- Carries the control electronics, about 2 kg, in a robot hull's tapered nose.
- Datum: the floor under the drive axle's middle; the nose points to −y.
- Walls inside: x = ±209 at y = −250, ±88 at y = −480. Keep 5 mm clear, since the part moves on rubber.
- Batteries lift out in front of y = −247.
- Four rubber mounts with M6 studs, tops at z = 214: (±137, −352), (±88, −432). Bolt heads below reach z = 207.5.
- Boxed units, each on two M4 screws that reach 4 mm in: (−159 and 3, −291), (20 and 156, −276), (22 and 134, −322), (±51, −445).
- Three circuit boards centred at x = −80, 0, 80, y = −378, each on four press-in standoffs for 4.2 mm holes, 68 × 54 mm apart.
- Dry, vibrating.
- 5 a year.

A flat plate that follows the taper gives the most room for four units and three boards. Its edges run 6 mm inside the walls, and it ends at y = −250, 3 mm short of the batteries' way out. The corners are rounded to 15 mm.

The thickness comes from the screws. They reach 4 mm into the plate, so 4 mm of 5052 gives them 5.7 turns of M4 thread and no nuts underneath, where only 6.5 mm is free over the bolt heads. The plate weighs about 0.7 kg, which the four mounts carry easily along with the units.

The outline and the four mount holes are laser-cut. The eight threads and the twelve standoff holes are then drilled in a jig, since a press fit and a thread need a truer hole than the laser leaves. Inside the dry hull the sheet needs no coating.

The model, in FreeCAD:

```python
"""Nose panel. The plate over the castor that carries the control electronics.

x and y are from the point under the axle's middle; z = 0 is the plate's underside, 214 mm over the floor.
"""

import math
import FreeCAD as App
import Part
from FreeCAD import Vector

CLEAR = {3: 3.4, 4: 4.5, 5: 5.5, 6: 6.6, 8: 9, 10: 11}
HULL_HALF = 265
CREASE_Y = -150
NOSE_Y = -501
NOSE_HALF = 80
TAPER = math.atan2(HULL_HALF - NOSE_HALF, CREASE_Y - NOSE_Y)
WALL = 3
CORNER_R = 15
PAN_Z = 74
PAN_T = 4
FLOOR_Z = PAN_Z + PAN_T
CASTOR_H = 195
PILLAR_L = 169
PANEL_MOUNT = (20, 15, 6, 18)
PANEL_T = 4
PANEL_Z = FLOOR_Z + PILLAR_L + PANEL_MOUNT[1]
PANEL_TOP = PANEL_Z + PANEL_T
EAR = 12
EAR_T = 2
NOSE_PANEL_Y, NOSE_PANEL_GAP, NOSE_PANEL_Z = (-480, -250), 6, CASTOR_H + PAN_T + PANEL_MOUNT[1]
NOSE_MOUNTS = [(side * x, y) for side in (-1, 1) for x, y in ((137, -352), (88, -432))]
NOSE_PANEL_TOP = NOSE_PANEL_Z + PANEL_T
UNITS = {  # length, width and height; terminals on each side, and their pitch; places (x, y, z, turn)
    "Main switch": ((74, 48, 38), (2, 40), [(12, 100, PANEL_TOP, 90)]),
    "Fuse block": ((130, 70, 39), (7, 17), [(-96, 100, PANEL_TOP, 0)]),
    "Contactor": ((80, 40, 56), (3, 28), [(-25, -4, PANEL_TOP, 90), (25, -4, PANEL_TOP, 90)]),
    "Servo amplifier": ((86, 66, 30), (4, 21), [(-140, -4, PANEL_TOP, 90), (140, -4, PANEL_TOP, 90)]),
    "Computer": ((150, 76, 42), (5, 26), [(-78, -291, NOSE_PANEL_TOP, 0)]),
    "Safety relay": ((124, 46, 85), (7, 16), [(88, -276, NOSE_PANEL_TOP, 0)]),
    "Network switch": ((100, 40, 87), (5, 18), [(78, -322, NOSE_PANEL_TOP, 0)]),
    "Instrument converter": ((90, 53, 55), (2, 50), [(0, -445, NOSE_PANEL_TOP, 0)]),
}
LIFT_BOARD_HOLES = (68, 54)
LIFT_BOARD_AT = [(x, -378) for x in (-80, 0, 80)]
STANDOFF_D = 4.2


def corners(size, x=0, y=0):
    """Four points on a rectangle."""
    return [(x + i * size[0] / 2, y + j * size[1] / 2) for i in (-1, 1) for j in (-1, 1)]


def taper_half(y, inset):
    """Half the hull's width at y, measured to a face that lies inset from the outside."""
    return HULL_HALF + (y - CREASE_Y) * math.tan(TAPER) - inset / math.cos(TAPER)


def unit_places(name):
    return [App.Placement(Vector(x, y, z), App.Rotation(Vector(0, 0, 1), turn)) for x, y, z, turn in UNITS[name][2]]


UNIT_SCREWS = [place.multVec(Vector(end * (UNITS[name][0][0] + EAR) / 2, 0, EAR_T)) for name in UNITS for place in unit_places(name) for end in (-1, 1)]
LIFT_BOARD_STUDS = [point for place in LIFT_BOARD_AT for point in corners(LIFT_BOARD_HOLES, *place)]


def unit_threads(top):
    return [(p.x, p.y) for p in UNIT_SCREWS if abs(p.z - EAR_T - top) < 1]


def holes(points, radius):
    return [Part.makeCylinder(radius, PANEL_T + 2, Vector(x, y, -1)) for x, y in points]


right = [(taper_half(y, WALL + NOSE_PANEL_GAP), y) for y in NOSE_PANEL_Y]
plan = [Vector(x, y, 0) for x, y in right + [(-x, y) for x, y in right[::-1]]]
panel = Part.Face(Part.makePolygon(plan + plan[:1])).extrude(Vector(0, 0, PANEL_T))
panel = panel.makeFillet(CORNER_R, [e for e in panel.Edges if e.BoundBox.ZLength > PANEL_T / 2])
panel = panel.cut(
    holes(NOSE_MOUNTS, CLEAR[6] / 2)
    + holes(unit_threads(NOSE_PANEL_TOP), 2)
    + holes(LIFT_BOARD_STUDS, STANDOFF_D / 2)
)

result = panel
Part.show(result)
```
